- Weather cover over the electronics of a spraying drone. It lifts off for service.
- Datum: the centre of its lower edge, z up, front toward -y.
- Four 38 mm arm tubes leave on the diagonals, with their axes at z = 26 mm. They are already in place when the cover goes on.
- It is held at posts whose outer faces stand at x = ±171, y = 0 and 90. Their M3 threads, at about z = 15, point outward and 3 degrees up. A 5 mm soft pad goes between.
- A floor plate 344 mm square, with cut corners, lies at the lower edge; a foam strip 6 mm wide seals against its rim and wants a quarter of squeeze.
- A second plate of the same outline lies at z = 49.5 to 51.4 mm. The electronics on it reach z = 66.4 mm. A satellite receiver sits at the front, at y = -132, and must see the sky.
- Folded rotors pass 238 mm from the centre.
- Sun, spray mist, daily rinsing; 300 a year.

A satellite receiver underneath rules out metal, and 300 a year doesn't pay for an injection mould this size. I vacuum-form the canopy from ABS with a 1.5 mm wall, then trim it and drill the screw holes. Plain ABS turns yellow and brittle in the sun, so I take ABS sheet with an ASA skin, formed with the skin outside.

The walls lean in by 3 degrees. That frees the part from its mould and sets the wall square to the screws. At the lower edge it is 356 mm across, which leaves 4.5 mm beside the floor plate for the 6 mm foam.

The deck is 70 mm high and clears the electronics by about 2 mm inside. Two raised wings and a triangular nose, up to 95 mm high, break the roof into facets, which stiffen the thin sheet. Their edges are rounded by 4 mm.

The arm notches are 40 mm wide and open at the bottom, so the canopy drops straight over the tubes. Their crowns are plain half rounds, since a keyway there would leave a hole beyond the foam. Alone, the notches would let spray and rinse water in: 1 mm stays open beside and over each tube and 7 mm under it. So I ask the arms' designer for a slit collar of closed-cell foam on each tube, against the floor plate's rim: 10 mm long, 42 mm wide, round at the top like the notch and reaching from the lower edge up to z = 47 mm. It fills the notch with 1 mm of squeeze at the sides and the crown. Glued to tube and rim, it stays there when the canopy lifts off.

The part in build123d (millimetres):

```python
"""Canopy, formed from ABS sheet with its ASA skin outside."""

import functools
import math
from build123d import *

ARM_Z = 460  # tube axes above the ground, with the drone standing
POST_SIDE_Y = (0, 90)
CANOPY_Z = 434  # the canopy's lower edge above the ground; the part itself is drawn from z = 0
CANOPY_HALF, CANOPY_CORNER, CANOPY_DRAFT, CANOPY_WALL, CANOPY_EDGE = 178, 133, 3, 1.5, 4
DECK_H = 70
WING_H, WING_FALL = 95, 2.5
WING_TIP, WING_ROOT, VALLEY_END, STEP_H, STEP_SLOPE = (160, -107), (42, -20), (0, 166), 93, 53
SHOULDER_H, SHOULDER_SLOPE = 79, 48
NOSE_H, NOSE_SIDE, NOSE_POINT, NOSE_SLOPE = 90, (90, -170), (0, -71), 47
NOTCH_W = 40  # a foam collar on the arm tube fills the notch
CANOPY_SCREW_H = 15
M3_CLEAR = 3.4


def sin(angle):
    return math.sin(math.radians(angle))


def cos(angle):
    return math.cos(math.radians(angle))


def tan(angle):
    return math.tan(math.radians(angle))


def octagon(half, corner):
    """A square with cut corners, anticlockwise from its +x side."""
    return [(half, corner), (corner, half), (-corner, half), (-half, corner), (-half, -corner), (-corner, -half), (corner, -half), (half, -corner)]


def facet(a, b, z, slope):
    """The plane through the level edge a-b at height z that falls away to its right by slope."""
    run = (Vector(b) - Vector(a)).normalized()
    return Plane((*a, z), z_dir=(run.Y * sin(slope), -run.X * sin(slope), cos(slope)))


def faceted(facets):
    """The canopy's drafted octagon, cut down by facets."""
    with BuildPart() as block:
        with BuildSketch():
            Polygon(*octagon(CANOPY_HALF, CANOPY_CORNER), align=None)
        extrude(amount=WING_H + 20, taper=CANOPY_DRAFT)
        for plane in facets:
            split(bisect_by=plane, keep=Keep.BOTTOM)
    return block.part


@functools.cache
def canopy_body():
    """The canopy as a solid: a deck, two swept wings and a triangular nose."""
    lean = SHOULDER_H * tan(CANOPY_DRAFT)
    belt = octagon(CANOPY_HALF - lean, CANOPY_CORNER - lean * tan(22.5))
    roof = facet((1, WING_TIP[1]), (0, WING_TIP[1]), WING_H, WING_FALL)
    shoulders = [facet(belt[k - 1], belt[k], SHOULDER_H, SHOULDER_SLOPE) for k in range(3)]
    root_h = STEP_H - (WING_ROOT[1] - WING_TIP[1]) * tan(WING_FALL)
    steps = [facet(WING_ROOT, WING_TIP, STEP_H, STEP_SLOPE), facet(VALLEY_END, WING_ROOT, root_h, STEP_SLOPE)]
    wing = faceted([roof, *shoulders, *steps, Plane.ZY])
    flanks = [facet(NOSE_SIDE, NOSE_POINT, NOSE_H, NOSE_SLOPE), facet(NOSE_POINT, (-NOSE_SIDE[0], NOSE_SIDE[1]), NOSE_H, NOSE_SLOPE)]
    deck, nose = faceted([Plane.XY.offset(DECK_H)]), faceted([Plane.XY.offset(NOSE_H), *flanks])
    with BuildPart() as body:
        add([deck, wing, nose])
        mirror(wing, about=Plane.YZ)
        fillet(body.edges().filter_by(lambda e: e.bounding_box().max.Z > 1), CANOPY_EDGE)
    return body.part


def canopy_screw_place(side, y):
    """On the outside of the side wall, z pointing out of it."""
    return Pos(side * (CANOPY_HALF - CANOPY_SCREW_H * tan(CANOPY_DRAFT)), y, CANOPY_SCREW_H) * Rot(0, side * (90 - CANOPY_DRAFT), 0)


def canopy_notch():
    """For an arm tube in its foam collar."""
    crown = ARM_Z - CANOPY_Z + NOTCH_W / 2
    with BuildSketch() as notch:
        with Locations((0, crown)):
            SlotOverall(crown + NOTCH_W / 2, NOTCH_W, rotation=90, align=(Align.MAX, Align.CENTER))
    return notch.sketch


@functools.cache
def make_canopy():
    body, notch = canopy_body(), canopy_notch()
    with BuildPart() as canopy:
        add(body)
        offset(amount=-CANOPY_WALL, openings=canopy.faces().sort_by(Axis.Z)[0])
        for turn in (45, 135):
            extrude(Plane.XZ.rotated((0, 0, turn)) * notch, amount=2 * CANOPY_HALF, both=True, mode=Mode.SUBTRACT)
        with Locations(*[canopy_screw_place(side, y) for side in (-1, 1) for y in POST_SIDE_Y]):
            Cylinder(M3_CLEAR / 2, 4 * CANOPY_WALL, mode=Mode.SUBTRACT)
    return canopy.part


result = make_canopy()
```
